Rear housing of a robot servomotor; IP64, 6,000 yearly. Distances run back from the stator joint, positions from the axis, seen from the stator.

- Stator: cross of two 192 × 131 mm bars; M8 tie bolts at (86.5, 55), quarter turns, heads on 1 mm bonded seals, seated at 61.5; 8 mm pins at ±(86.5, −55). Winding reaches 24 mm in, to radius 88; its laced links 35 mm in, to radius 85. A 1.5 mm O-ring seals the joint, outside the bolts and pins.
- Brake: 120 mm across, seat at 64, 2 mm pilot in the bearing bore against the outer ring, four M5 on 92 mm; 60 Nm.
- Bearing: 62 × 16 mm, plus 0.3 mm shim, ending at 82.3.
- Resolver: 52 mm body, seat at 99; clamp screws M3 on 82 mm, diagonal, face at 100.7.
- Lid: rim at 105; M4 at (71, −33.5), quarter turns, face at 98.
- Receptacles on top, M3 on 22.6 mm squares, 18 mm lead holes: power 30 across, 21 back, 96.3 high; signal −16, 90, 78.
- Inside: three-pole socket, two M3 38 mm apart round (68, 4); snap socket, 6 mm hole at (−16, 66); M4 earth screw at (8, 66.5), face at 48.

Brake seat, bearing bore and resolver bore need one axis, so they are turned in one chucking together with the joint face. The rest of this many-sided shape comes from a die casting in aluminium A380, painted outside.

It is two rooms with a floor between. The front room follows the stator's cross with walls of about 5 mm and holds the brake. The rear box, 155 mm across with walls of 3.5 mm at its rim, holds the resolver. A hub through the floor carries the bearing in a 62.01 mm bore, with an O-ring groove against creep. Four ribs brace the box and carry the clamp screws' posts.

The brake seat stands 1 mm proud of the floor, so only a ring needs facing. Corner recesses take the tie-bolt heads.

For IP64, the receptacle and lid threads are blind; inner ribs give the receptacle screws their depth. The tie bolts pass inside the joint's O-ring, so each head needs its bonded seal. The earth boss is faced to bare metal.

The model, in FreeCAD:

```python
"""Rear shield: the motor's rear housing.

z = 0 is the stator joint and z points to the stator, so distances back are negative; seen from the stator, x is to the right and y up.
Only REAR_Z, BRAKE_Z, REAR_BEARING_Z, BEARING_BACK_Z and SHOULDER_Z count from the motor's front flange face, 144 ahead of the joint.
"""

import math
import FreeCAD as App
import Part
from FreeCAD import Vector

FRAME, ARM, ARM_R, ROOT_R = 192, 131, 6, 8
FRONT_LEN, STACK_LEN, REAR_LEN = 39, 105, 70
REAR_Z = -FRONT_LEN - STACK_LEN
WALL, ROOM_R = 5, 2
STOCK = 0.4  # left on the castings for machining
EDGE = 0.5
TIE_AT = (86.5, 55)
TIE_HOLE = 9
TIE_BOSS_R = 7.5
BOSS_CORE_D = (6.6, 5.4)
DOWEL_AT = (TIE_AT[0], -TIE_AT[1])
DOWEL_D = 8
DOWEL_IN = 9
DOWEL_HOLE = DOWEL_D - 0.02
CORD_IN = 2.6
GROOVE_W = 2
GROOVE_DEEP = 1.15
RIB_T = 4
REAR_BEARING = (30, 62, 16, 40, 53, 9.5)  # 6206-2RS, locates the shaft: the brake's field clamps its outer ring
REAR_BORE = REAR_BEARING[1] + 0.01
CLIP_GROOVE_W = 2.65
BORE_GROOVE_DEEP = 1.6
REAR_GROOVE_D = REAR_BEARING[1] + 2 * BORE_GROOVE_DEEP
REAR_DRAFT, REAR_CORE_DRAFT, REAR_EDGE_R = 0.6, 1.2, 2.5
FLOOR_Z, BRAKE_SEAT_Z, BRAKE_SEAT_D, REAR_GROOVE_Z = -65, -64, 108, -77
RECESS_Z, RECESS_R, TIE_SEAT_Z, TIE_SEAT_D = -60, 11, -61.5, 14
BOX_Z, BOX_TIP, BOX_WAIST, BOX_R, BOX_WALL, BOX_DRAFT = -105, (77.5, 39), 53.5, 6, 3.5, 1
LID_SCREW_AT, NOTCH_R, NOTCH_Z, LID_THREAD, LID_DRILL = (71, -33.5), 5, -98, 8, 10.2
LID_CORES = [((70, -32), (7, 5.6), -85), ((66.8, -39.8), (5.6, 3.8), -94)]  # place, diameters, end
REAR_HUB_D, REAR_HUB_END_D, RESOLVER_SEAT_Z, RESOLVER_SEAT_D, RESOLVER_PILOT_Z = 72, 64, -99, 65, -92
BOX_RIB_Z = -88
CLAMP_PCD, CLAMP_BOSS_D, CLAMP_BOSS_Z, CLAMP_THREAD, CLAMP_DRILL = 82, 6.5, -100.7, 7, 9
POWER_AT, POWER_PAD, POWER_SEAT = (30, -21), 40, 96.3  # across, along; the seat's height over the axis
SIGNAL_AT, SIGNAL_PAD, SIGNAL_SEAT = (-16, -90), 30, 78
LEAD_HOLE, LEAD_DRILL = 18, 9.5
SEAT_RIB, SEAT_THREAD, SEAT_DRILL = (5.5, 7.6), 4.9, 5.7  # ribs keep the receptacles' tapped holes blind
EARTH_AT, EARTH_BOSS_D, EARTH_Z, EARTH_THREAD, EARTH_DRILL = (8, 66.5), 8, -48, 10, 13  # the boss is faced and masked
SENSOR_SOCKET_AT, SENSOR_SOCKET_HOLE = (-16, 66), 6
PHASE_SOCKET_AT, PHASE_SOCKET_PITCH = (68, 4), 38  # two M3 through the floor, into the closed box
PHASE_SCREWS_AT = [(PHASE_SOCKET_AT[0], PHASE_SOCKET_AT[1] + side * PHASE_SOCKET_PITCH / 2) for side in (1, -1)]
BRAKE_PILOT = 2
BRAKE_PCD = 92
BRAKE_HOLE = 5.5
BRAKE_Z = REAR_Z + BRAKE_SEAT_Z  # the field's screws, at 5 Nm, clamp it on this seat, which takes its torque
REAR_BEARING_Z = BRAKE_Z - BRAKE_PILOT
BEARING_BACK_Z = REAR_BEARING_Z - REAR_BEARING[2]
RING_SHIM = (REAR_BEARING[1] - 0.2, 50.1, 0.3)  # DIN 988, behind the outer ring; it is chosen so that the seated field nips the ring by 0 to 0.05
SHOULDER_Z, SHOULDER_RELIEF_D = BEARING_BACK_Z - RING_SHIM[2], REAR_BEARING[1] + 0.4  # the relief lets that shim lie flat
RESOLVER_D = 52
BASE_PITCH = 22.6


def polar(r, angle):
    return r * math.cos(math.radians(angle)), r * math.sin(math.radians(angle))


def slope(length, angle):
    return length * math.tan(math.radians(angle))


def pinwheel(at, count=4):
    """The point, turned evenly about the axis."""
    return [polar(math.hypot(*at), math.degrees(math.atan2(at[1], at[0])) + k * 360 / count) for k in range(count)]


def copies(shape, places):
    """The shape, moved to each place (x, y)."""
    return [shape.translated(Vector(x, y, 0)) for x, y in places]


def quarters(shape, start=0):
    """The shape, turned to four places about the axis."""
    return [shape.rotated(Vector(0, 0, 0), Vector(0, 0, 1), start + k * 90) for k in range(4)]


def lying(shapes, z):
    """The edges or faces that lie at this height."""
    return [s for s in shapes if all(abs(v.Z - z) < 1e-4 for v in s.Vertexes)]


def corners(points):
    """Each corner of an outline (x, y) or (x, y, radius), anticlockwise: place, radius, way in, way out and the angle turned."""
    area = sum(a[0] * b[1] - b[0] * a[1] for a, b in zip(points, [*points[1:], points[0]]))
    points = points if area > 0 else points[::-1]
    for before, p, after in zip([points[-1], *points], points, [*points[1:], points[0]]):
        at = Vector(p[0], p[1], 0)
        come = (at - Vector(before[0], before[1], 0)).normalize()
        go = (Vector(after[0], after[1], 0) - at).normalize()
        yield at, p[2] if len(p) > 2 else 0, come, go, math.atan2(come.cross(go).z, come.dot(go))


def inset(points, by):
    """The outline drawn in by a wall or a draft; its corner radii keep their centres."""
    moved = []
    for at, radius, come, go, turn in corners(points):
        at = at + Vector(-come.y - go.y, come.x + go.x, 0) * (by / (1 + math.cos(turn)))
        moved.append((at.x, at.y, radius and max(radius - by * math.copysign(1, turn), 0)))
    return moved


def outline(points):
    """A wire of lines and tangent arcs through these corners."""
    ends = []
    for at, radius, come, go, turn in corners(points):
        back = radius * abs(math.tan(turn / 2))
        middle = at + (go - come).normalize() * (radius / math.cos(turn / 2) - radius)
        ends.append((at - come * back, middle, at + go * back))
    edges = []
    for (start, middle, end), (following, *_) in zip(ends, [*ends[1:], ends[0]]):
        if (end - start).Length > 1e-6:
            edges.append(Part.Arc(start, middle, end).toShape())
        if (following - end).Length > 1e-6:
            edges.append(Part.LineSegment(end, following).toShape())
    return Part.Wire(edges)


def drafted(points, start, end, draft):
    """The outline at z = start, narrowing by the draft angle on its way to z = end."""
    return Part.makeLoft([level(start, outline(points)), level(end, outline(inset(points, slope(abs(end - start), draft))))], True, True)


def rectangle(centre, size, radius=0):
    return [(centre[0] + x * size[0] / 2, centre[1] + y * size[1] / 2, radius) for x, y in ((-1, -1), (1, -1), (1, 1), (-1, 1))]


def section(points):
    """A half section (radius, z), to be revolved about z."""
    return Part.Face(outline(points).rotated(Vector(0, 0, 0), Vector(1, 0, 0), 90))


def level(z, wire):
    return wire.translated(Vector(0, 0, z))


def fourfold(points):
    """A quarter of an outline, repeated about the axis."""
    return [(x * c - y * s, x * s + y * c, *rest) for c, s in ((1, 0), (0, 1), (-1, 0), (0, -1)) for x, y, *rest in points]


def cross_points():
    tip, side = FRAME / 2, ARM / 2
    return fourfold([(tip, -side, ARM_R), (tip, side, ARM_R), (side, side, ROOT_R)])


def room_points():
    """Inside a shield: an even wall, with a boss for each tie bolt and dowel."""
    tip, side = FRAME / 2 - WALL, ARM / 2 - WALL
    x, y = TIE_AT[0] - TIE_BOSS_R, TIE_AT[1] - TIE_BOSS_R
    boss = [(tip, y + 0.5, ROOM_R), (x - 1, y - 1, TIE_BOSS_R), (x + 1, side, ROOM_R)]
    tie = [*boss, (side, side, ROOT_R + WALL)]
    pinned = fourfold([*[(x, -y, radius) for x, y, radius in boss[::-1]], *tie])
    plain = fourfold([(tip, -side, ROOM_R), *tie])
    return pinned[:7] + plain[5:10] + pinned[14:21] + plain[15:]


def recess_points(grow):
    """The corner that is cut away for a tie bolt's head."""
    radius = RECESS_R + grow
    x, y = TIE_AT[0] - radius, TIE_AT[1] - radius
    return [(x, y, radius), (FRAME / 2 + 10, y), (FRAME / 2 + 10, ARM / 2 + 20), (x, ARM / 2 + 20)]


def box_points():
    tip, side = BOX_TIP
    return fourfold([(tip, -side, BOX_R), (tip, side, BOX_R), (BOX_WAIST, BOX_WAIST, BOX_R)])


def rim_points(wall=0):
    """The box's rim, which passes inside the lid's screws: its outer edge or, with wall, its inner one."""
    tip, side = BOX_TIP
    x, y = LID_SCREW_AT[0] - NOTCH_R, LID_SCREW_AT[1] + NOTCH_R
    flank = side + (tip - x) * (BOX_WAIST - side) / (tip - BOX_WAIST)
    nose = wall + 2.5 if wall else 0.5
    notch = [(x, -flank, nose), (x, y, NOTCH_R - 1.5 * bool(wall)), (tip, y, nose)]
    return inset(fourfold([*notch, (tip, side, max(BOX_R, nose)), (BOX_WAIST, BOX_WAIST, BOX_R)]), wall)


def drilled(d, depth, z, way):
    """The half section of a blind hole with a 140 degree point, from z along way."""
    return [(0, z - way), (d / 2, z - way), (d / 2, z + way * depth), (0, z + way * (depth + slope(d / 2, 20)))]


def tapped(d, pitch, thread, depth, z, way):
    """The half section of a blind tapped hole with a chamfered mouth."""
    core = round(d - pitch + 0.01, 1)
    return [(0, z - way), (d / 2 + 0.25, z - way), (d / 2 + 0.25, z), (d / 2, z + way * 0.25), (d / 2, z + way * thread), (core / 2, z + way * thread), *drilled(core, depth, z, way)[2:]]


def dowel_hole(z, way):
    """Reamed, with the drill's end left under it."""
    r, core, deep = DOWEL_HOLE / 2, DOWEL_D - 0.2, DOWEL_IN + 1
    return [(0, z - way), (r + 0.3, z - way), (r + 0.3, z), (r, z + way * 0.3), (r, z + way * deep), (core / 2, z + way * deep), *drilled(core, deep + 1, z, way)[2:]]


def bore_groove(bore, d, z):
    """A groove in a bearing's bore, as part of a half section that runs rearward."""
    return [(bore, z + CLIP_GROOVE_W), (d / 2, z + CLIP_GROOVE_W), (d / 2, z), (bore, z)]


def turned(points):
    """A solid of revolution about z."""
    return section(points).revolve(Vector(0, 0, 0), Vector(0, 0, 1), 360)


def rib_section(x, floor, top, draft):
    """Across a rib at x: drafted flanks, with fillets to the floor."""
    root = (RIB_T + 1) / 2
    flank = [(root + 2, floor + 1), (root + 2, floor), (root, floor, 1), (root - slope(floor - top, draft), top)]
    wire = outline([*flank, *[(-y, *rest) for y, *rest in flank[::-1]]])
    return Part.Face(wire.rotated(Vector(0, 0, 0), Vector(1, 1, 1), 120).translated(Vector(x, 0, 0)))


def core_pin(diameters, root, tip):
    return turned([(0, root), (diameters[0] / 2, root), (diameters[1] / 2, tip, 0.5), (0, tip)])


def cord_groove():
    outer, inner = (Part.Face(outline(inset(cross_points(), CORD_IN + side * GROOVE_W / 2))).extrude(Vector(0, 0, -GROOVE_DEEP)) for side in (-1, 1))
    return outer.cut(inner)


def rear_casting():
    end, root = BOX_Z - STOCK, -REAR_LEN + 1
    bore, pilot = REAR_BORE / 2, RESOLVER_D / 2
    shoulder = SHOULDER_Z - REAR_Z

    room = drafted(room_points(), STOCK, FLOOR_Z, REAR_CORE_DRAFT)
    room = room.makeFillet(1, lying(room.Edges, FLOOR_Z))
    # the floor rises under each bolt's recess
    room = room.cut(quarters(drafted(recess_points(5.5), FLOOR_Z - 1, RECESS_Z + 4.5, 4)))

    box_room = drafted(rim_points(BOX_WALL), end, -REAR_LEN, 1.6)
    box_room = box_room.makeFillet(0.8, lying(box_room.Edges, -REAR_LEN))

    recess = drafted(recess_points(0.5), -REAR_LEN - 1, RECESS_Z, 4)
    recess = recess.makeFillet(1, lying(recess.Edges, RECESS_Z))

    x, y, grow = LID_SCREW_AT[0] - NOTCH_R, LID_SCREW_AT[1] + NOTCH_R, 0.1
    notch = drafted([(x - grow, y + grow, NOTCH_R), (x - grow, y - 25), (x + 20, y - 25), (x + 20, y + grow)], end, NOTCH_Z, 2.5)

    # with the post of a resolver clamp
    rib = rib_section(CLAMP_PCD / 2, -REAR_LEN, BOX_RIB_Z, 2).extrude(Vector(BOX_WAIST * math.sqrt(2) - BOX_WALL / 2 - CLAMP_PCD / 2, 0, 0))
    post = drafted(rectangle((-5, 0), (10, RIB_T + 2)), root, RESOLVER_SEAT_Z + 1, 1.5)
    boss = turned([(0, root), (CLAMP_BOSS_D / 2 + 0.8, root), (CLAMP_BOSS_D / 2, CLAMP_BOSS_Z - STOCK), (0, CLAMP_BOSS_Z - STOCK)])
    for part in (post, boss):
        rib = rib.fuse(part.translated(Vector(CLAMP_PCD / 2, 0, 0))).removeSplitter()

    casting = drafted(cross_points(), STOCK, -REAR_LEN, REAR_DRAFT)
    casting = casting.makeFillet(REAR_EDGE_R, lying(casting.Edges, -REAR_LEN))
    casting = casting.cut(quarters(recess))
    tie_seat = turned([(0, RECESS_Z + 1), (TIE_SEAT_D / 2 + 0.3, RECESS_Z + 1), (TIE_SEAT_D / 2, TIE_SEAT_Z - STOCK), (0, TIE_SEAT_Z - STOCK)])
    casting = casting.fuse(copies(tie_seat, pinwheel(TIE_AT))).removeSplitter()
    casting = casting.fuse(drafted(inset(box_points(), -slope(root - end, BOX_DRAFT)), root, end, BOX_DRAFT)).removeSplitter()
    back = max(lying(casting.Faces, -REAR_LEN), key=lambda face: face.Area)
    foot = [wire for wire in back.Wires if not wire.isSame(back.OuterWire)][0]
    casting = casting.makeFillet(1.5, foot.Edges)
    # Pads for the two receptacles
    casting = casting.fuse(drafted(rectangle((POWER_AT[0], POWER_SEAT - 1.2), (POWER_PAD + 1, 4)), STOCK, POWER_AT[1] - POWER_PAD / 2, REAR_DRAFT)).removeSplitter()
    casting = casting.fuse(drafted(rectangle((SIGNAL_AT[0], SIGNAL_SEAT - 1), (SIGNAL_PAD + 1, 4)), root, end, BOX_DRAFT)).removeSplitter()
    casting = casting.cut(quarters(notch))
    # Inside
    casting = casting.cut(room)
    casting = casting.cut(box_room)
    hub = turned([(0, BRAKE_SEAT_Z + STOCK), (BRAKE_SEAT_D / 2, BRAKE_SEAT_Z + STOCK), (BRAKE_SEAT_D / 2 + 2, FLOOR_Z - 0.5), (REAR_HUB_D / 2 + 4, root), (REAR_HUB_D / 2 + 4, -REAR_LEN),
                  (REAR_HUB_D / 2, -REAR_LEN, 2), (REAR_HUB_END_D / 2, RESOLVER_SEAT_Z - STOCK), (0, RESOLVER_SEAT_Z - STOCK)])
    hub.rotate(Vector(0, 0, 0), Vector(0, 0, 1), 45)  # its seam runs under a clamp's post
    casting = casting.fuse(hub).removeSplitter()
    casting = casting.fuse(quarters(rib, 45)).removeSplitter()
    for (x, _), seat, foot, top, draft in ((POWER_AT, POWER_SEAT, FLOOR_Z - 1, STOCK, REAR_CORE_DRAFT), (SIGNAL_AT, SIGNAL_SEAT, root, end, 1.6)):
        seat_rib = drafted(inset(rectangle((0, seat - SEAT_RIB[1] + 2.2), (SEAT_RIB[0], 4.4), 1), -slope(abs(top - foot), draft)), foot, top, draft)
        casting = casting.fuse(copies(seat_rib, [(x - BASE_PITCH / 2, 0), (x + BASE_PITCH / 2, 0)])).removeSplitter()
    earth_boss = turned([(0, FLOOR_Z - 1), (EARTH_BOSS_D / 2 + 0.5, FLOOR_Z - 1), (EARTH_BOSS_D / 2, EARTH_Z + STOCK), (0, EARTH_Z + STOCK)])
    casting = casting.fuse(copies(earth_boss, [EARTH_AT])).removeSplitter()
    casting = casting.cut(turned([(0, BRAKE_SEAT_Z + 1), (bore - 0.25, BRAKE_SEAT_Z + 1), (bore - 0.95, shoulder + STOCK, 1), (pilot + 1.5, shoulder + STOCK),
                                  (pilot - 0.3, RESOLVER_PILOT_Z), (pilot - 0.7, RESOLVER_SEAT_Z - 1), (0, RESOLVER_SEAT_Z - 1)]))
    # the bosses of the lid's screws are cored from both ends
    casting = casting.cut(copies(turned([(0, NOTCH_Z - 1), (1.55, NOTCH_Z - 1), (1, NOTCH_Z + 9), (0, NOTCH_Z + 9)]), pinwheel(LID_SCREW_AT)))
    for at, diameters, tip in LID_CORES:
        casting = casting.cut(copies(core_pin(diameters, FLOOR_Z + 1, tip), pinwheel(at)))
    tie_core = turned([(0, 1), (TIE_HOLE / 2 - 0.3, 1), (TIE_HOLE / 2 - 1.25, RECESS_Z / 2), (TIE_HOLE / 2 - 0.3, TIE_SEAT_Z - 1), (0, TIE_SEAT_Z - 1)])
    casting = casting.cut(copies(tie_core, pinwheel(TIE_AT)))
    # cored from both ends, with a web between
    casting = casting.cut(copies(core_pin(BOSS_CORE_D, STOCK, 2 - REAR_LEN / 2), pinwheel(DOWEL_AT, 2)))
    casting = casting.cut(copies(core_pin(BOSS_CORE_D, -REAR_LEN, -2 - REAR_LEN / 2), pinwheel(DOWEL_AT, 2)))
    return casting.removeSplitter()


bore, pilot = REAR_BORE / 2, RESOLVER_D / 2
shoulder = SHOULDER_Z - REAR_Z
down = Vector(0, 0, -1)
shield = rear_casting().common(Part.makeBox(2 * FRAME, 2 * FRAME, -BOX_Z, Vector(-FRAME, -FRAME, BOX_Z)))
# Joint face, brake seat, bearing and resolver bores
shield = shield.cut(cord_groove())
shield = shield.cut(copies(turned(dowel_hole(0, -1)), pinwheel(DOWEL_AT, 2)))
shield = shield.cut(turned([(0, BRAKE_SEAT_Z + 1), (BRAKE_SEAT_D / 2 + 2, BRAKE_SEAT_Z + 1), (BRAKE_SEAT_D / 2 + 2, BRAKE_SEAT_Z), (bore + EDGE, BRAKE_SEAT_Z), (bore, BRAKE_SEAT_Z - EDGE),
                            *bore_groove(bore, REAR_GROOVE_D, REAR_GROOVE_Z), *bore_groove(bore, SHOULDER_RELIEF_D, shoulder)[:-1],
                            (pilot, shoulder), (pilot, RESOLVER_SEAT_Z + EDGE), (pilot + EDGE, RESOLVER_SEAT_Z), (RESOLVER_SEAT_D / 2, RESOLVER_SEAT_Z),
                            (RESOLVER_SEAT_D / 2, CLAMP_BOSS_Z), (CLAMP_PCD / 2 + CLAMP_BOSS_D, CLAMP_BOSS_Z), (CLAMP_PCD / 2 + CLAMP_BOSS_D, BOX_Z), (0, BOX_Z)]))
tie_hole = turned([(0, 1), (TIE_HOLE / 2, 1), (TIE_HOLE / 2, TIE_SEAT_Z), (TIE_SEAT_D / 2 + 1, TIE_SEAT_Z), (TIE_SEAT_D / 2 + 1, TIE_SEAT_Z - 1), (0, TIE_SEAT_Z - 1)])
shield = shield.cut(copies(tie_hole, pinwheel(TIE_AT)))
shield = shield.cut(copies(Part.makeCylinder(BRAKE_HOLE / 2, 10, Vector(0, 0, BRAKE_SEAT_Z + 1), down), pinwheel((BRAKE_PCD / 2, 0))))
shield = shield.cut(Part.makeCylinder(SENSOR_SOCKET_HOLE / 2, 8, Vector(*SENSOR_SOCKET_AT, FLOOR_Z), down))
phase_hole = turned([(0, FLOOR_Z + 1), (3.5 / 2, FLOOR_Z + 1), (3.5 / 2, FLOOR_Z), (3 / 2, FLOOR_Z - 0.25), (3 / 2, FLOOR_Z - 6), (0, FLOOR_Z - 6)])
shield = shield.cut(copies(phase_hole, PHASE_SCREWS_AT))
shield = shield.cut(copies(turned(rectangle((EARTH_BOSS_D / 2, EARTH_Z + 0.5), (EARTH_BOSS_D, 1))), [EARTH_AT]))
shield = shield.cut(copies(turned(tapped(4, 0.7, EARTH_THREAD, EARTH_DRILL, EARTH_Z, -1)), [EARTH_AT]))
shield = shield.cut(copies(turned(tapped(3, 0.5, CLAMP_THREAD, CLAMP_DRILL, CLAMP_BOSS_Z, 1)), pinwheel(polar(CLAMP_PCD / 2, 45))))
shield = shield.cut(copies(turned(tapped(4, 0.7, LID_THREAD, LID_DRILL, NOTCH_Z, 1)), pinwheel(LID_SCREW_AT)))
# Receptacle seats: a flat, a hole for the leads and four blind M3
seat_hole = turned(tapped(3, 0.5, SEAT_THREAD, SEAT_DRILL, 0, -1)).rotated(Vector(0, 0, 0), Vector(1, 0, 0), -90)
for (x, z), height, pad in ((POWER_AT, POWER_SEAT, POWER_PAD + 4), (SIGNAL_AT, SIGNAL_SEAT, SIGNAL_PAD + 1)):
    shield = shield.cut(Part.makeBox(pad + 6, 3, pad, Vector(x - (pad + 6) / 2, height, z - pad / 2)))
    shield = shield.cut(Part.makeCylinder(LEAD_HOLE / 2, LEAD_DRILL, Vector(x, height, z), Vector(0, -1, 0)))
    shield = shield.cut([seat_hole.translated(Vector(x + i * BASE_PITCH / 2, height, z + k * BASE_PITCH / 2)) for i in (-1, 1) for k in (-1, 1)])

result = shield.removeSplitter()
Part.show(result)
```
